A single button in a toy robot's face works a small switch on the board behind it. Children will jab at it, and it must not fall out or stick.

Datum: the centre of the face, z forward, y up, in mm.
- Windows: it passes through a visor and a mask, both with an opening shaped as a trapezoid. The lower edge is at y = 11.9, about 10.6 wide; the upper at 19.9, about 16 wide.
- Visor's skin: z = 2.7 at the lower edge, falling to 0.4 at the upper.
- Mask: its back is at z = -4.7.
- Switch: plunger 3.5 across, at y = 15.8, top at z = -6.5, stroke 0.25.

It should be easy to feel, and its face should follow the visor's. The button goes in from behind. Yearly need: 100,000.

The switch has its own spring, so the button only has to float between mask and plunger. It is one ABS moulding.

The stem fills the trapezoid with 0.2 of play all round and narrows slightly toward the front, for draft. Its face copies the visor's curve and stands 0.5 proud while the flange lies against the mask.

Behind the mask, a flange 18 wide and 1.5 thick reaches past the opening on both sides, so the button can't come out forward. Its back lies at z = -6.2. That leaves 0.3 to the plunger, so the button never holds the switch down, and then 0.25 of stroke.

Nothing pushes the button forward over that 0.3, so after a press it stays on the plunger. Its face still stands 0.2 proud there, and is easy to feel; made only 0.25 proud at the mask, it would lie 0.05 below the visor's. With 0.5 it goes that low only at the end of the stroke, where a fingertip follows it.

Solid, it would be some 8 deep and would sink at the face. Two pockets from behind, 6.35 deep, leave side walls near 1.5, and 1.4 to 2.7 behind the sloping face. A 1.4 web stays between them, right over the plunger, and passes on the push. The pockets' inside corners are rounded by 0.75.

The part in CadQuery (millimetres):

```python
"""Face button."""

from math import cos, radians, sin
import cadquery as cq

DRAFT = 0.6
WALL = 1.5
VISOR_A, VISOR_B, VISOR_N = 35.3, 22.2, 3.2
VISOR_RIM = -0.5
VISOR_CROWN = 4
MASK_BACK = -4.7
BUTTON = [(-5.1, 12.1), (5.1, 12.1), (7.8, 19.7), (-7.8, 19.7)]
BUTTON_FLANGE = 1.5


def full(angle, n):
    """A point of the unit superellipse of fullness n."""
    c, s = cos(radians(angle)), sin(radians(angle))
    r = (abs(c) ** n + abs(s) ** n) ** (-1 / n)
    return r * c, r * s


def oval(a, b, n, z=0):
    """A closed superellipse about the z axis."""
    points = [cq.Vector(a * u, b * v, z) for u, v in (full(k * 10, n) for k in range(36))]
    return cq.Wire.assembleEdges([cq.Edge.makeSpline(points, periodic=True, parameters=list(range(37)))])


def dome(lift=0.0):
    """The visor's cushion, from its rim to its crown."""
    return cq.Solid.makeLoft(
        [
            oval(
                VISOR_A * s,
                VISOR_B * s,
                2 + (VISOR_N - 2) * s,
                lift + VISOR_RIM + (VISOR_CROWN - VISOR_RIM) * (1 - s * s),
            )
            for s in (1, 0.85, 0.7, 0.55, 0.4, 0.25, 0.1)
        ]
    )


air = (
    cq.Workplane("XY", origin=(0, 15.25, 0.25))
    .box(24, 10.5, 5.75, centered=(True, True, False))
    .cut(cq.Workplane(obj=dome(0.5)))  # still 0.2 proud when the button rests on the plunger
)

# the flange keeps it behind the mask
flange = (
    cq.Workplane("XY", origin=(0, 15.9, MASK_BACK - BUTTON_FLANGE))
    .box(18, 6.6, BUTTON_FLANGE, centered=(True, True, False))
    .edges("|Z")
    .fillet(0.5)
)

# cored out from behind
pocket = (
    cq.Workplane("XY", origin=(0, 0, MASK_BACK - BUTTON_FLANGE))
    .polyline([(0.7, 13.6), (4.1, 13.6), (5.7, 18), (0.7, 18)])
    .close()
    .extrude(6.35, taper=DRAFT)
    .edges("not <Z")
    .fillet(WALL / 2)
)

button = (
    cq.Workplane("XY", origin=(0, 0, MASK_BACK))
    .placeSketch(cq.Sketch().polygon(BUTTON + BUTTON[:1]).vertices().fillet(0.9))
    .extrude(9, taper=DRAFT)
    .cut(air)
    .union(flange)
    .cut(pocket)
    .cut(pocket.mirror("YZ"))
)

result = button
```
